- Heated table that warms two SBS microplates from below while it moves on a 1 mm radius at up to 1,200 rpm.
- Datum: centre of the underside; x across.
- Plates (85.48 x 127.76 mm, long side along y) at x ±53.75. They stand on their skirts; at least 75 x 111 x 1 mm is free beneath.
- Four posts, 12.5 mm across, below at (0, ±40) and (±27, 0). M4 screws from above at (0, ±40), heads 7 x 4 mm.
- End rails on top, fixed from below by countersunk 3 mm screws at x ±5.75 and ±101.75, y ±65.3.
- Four springs 7 mm wide at x ±29.25 and ±78.25, y 64.2; toes dip slightly below the top.
- A 60 W foil covers the underside. Sensor (3.9 x 16 mm) and cut-out (7.5 x 20 x 3.5 mm) must not stand proud of it.
- Up to 70 °C; spills, ethanol. 1,500 a year.

The wells hang above the table, so air is the main resistance. A groove 0.9 mm deep takes each skirt, and a raised pad of 74 x 110 mm fills the space inside it. The gap can then be 0.1 mm instead of 1 mm.

Aluminium 6061 spreads the foil's heat. The plate is 212 x 142 x 6 mm and weighs about 0.47 kg. At 10 mm it would gain 0.33 kg and pull 5 N more at 1,200 rpm. Six is enough for a 4 mm slot that beds the sensor under the right pad, with 2 mm of metal over it. The cut-out has a 3.5 mm pocket of its own.

The blank is laser cut and milled in two set-ups: grooves, spring pockets and 3 mm counterbores from above; beds, post recesses 1 mm deep and countersinks from below. Inside corners are round for the cutter. Black anodising protects the surface.

The model, in build123d:

```python
"""Deck."""

from build123d import *

DECK = (212, 142, 6)
DECK_R = 4
SKIRT = (75, 111, 1)
NEST_X, NEST, GROOVE, GROOVE_R = 53.75, (86.2, 128.4), (86.4, 129, SKIRT[2] - 0.1), 1.6
PAD, PAD_R = (SKIRT[0] - 1, SKIRT[1] - 1), 3
DECK_SCREWS, DECK_RESTS, HEAD_SINK = [(0, -40), (0, 40)], [(-27, 0), (27, 0)], (7.6, 3)
RAIL_HOLE = (48, 65.3)
RAIL_SCREWS = [(n * NEST_X + i * RAIL_HOLE[0], j * RAIL_HOLE[1]) for j in (-1, 1) for n in (-1, 1) for i in (-1, 1)]
SPRING_X = 24.5
SPRING_W = 7
SPRINGS = [n * NEST_X + s * SPRING_X for n in (-1, 1) for s in (-1, 1)]
TOE_ROOM = 3
TOE_DEEP = 1.5
CUT_OUT = (7.5, 20, 3.5)
CUT_OUT_X = 15.5
PROBE_X = 26
BED_Y, BED_L, CUT_OUT_BED, CUT_OUT_R, PROBE_BED = -27, 32, 8.5, 3.1, 4  # pockets under the deck for cut-out and sensor, with room for their leads
SPACER_RECESS = (13.5, 1)

with BuildPart() as deck:
    with BuildSketch():
        RectangleRounded(*DECK[:2], DECK_R)
    extrude(amount=DECK[2])
    with BuildSketch(Plane.XY.offset(DECK[2])):  # SBS nest: the plate's skirt stands in a groove round the warm pad
        with Locations((-NEST_X, 0), (NEST_X, 0)):
            RectangleRounded(*GROOVE[:2], GROOVE_R)
            RectangleRounded(*PAD, PAD_R, mode=Mode.SUBTRACT)
    extrude(amount=-GROOVE[2], mode=Mode.SUBTRACT)
    with BuildSketch(Plane.XY.offset(DECK[2])), Locations(*[(x, NEST[1] / 2) for x in SPRINGS]):  # room for the springs' toes
        SlotOverall(SPRING_W + TOE_ROOM, TOE_ROOM)
    extrude(amount=-TOE_DEEP, mode=Mode.SUBTRACT)
    with BuildSketch(), Locations((CUT_OUT_X, BED_Y)):
        RectangleRounded(CUT_OUT_BED, BED_L, CUT_OUT_R)
    extrude(amount=CUT_OUT[2], mode=Mode.SUBTRACT)
    with BuildPart(mode=Mode.SUBTRACT) as bed:  # the sensor lies in the metal under the right pad
        with BuildSketch(), Locations((PROBE_X, BED_Y)):
            SlotOverall(BED_L, PROBE_BED, rotation=90)
        extrude(amount=PROBE_BED)
        fillet(bed.edges().group_by(Axis.Z)[-1], PROBE_BED / 2 - 0.01)
    with Locations(*DECK_SCREWS, *DECK_RESTS):
        Hole(SPACER_RECESS[0] / 2, SPACER_RECESS[1])
    with Locations((-NEST_X, 0, DECK[2]), (NEST_X, 0, DECK[2])):
        Hole(1, 3)
    with Locations(*[(x, y, DECK[2]) for x, y in DECK_SCREWS]):
        CounterBoreHole(2.25, HEAD_SINK[0] / 2, HEAD_SINK[1])
    with Locations(*[Location((x, y, 0), (180, 0, 0)) for x, y in RAIL_SCREWS]):
        CounterSinkHole(1.7, 3, counter_sink_angle=90)

result = deck.part
```
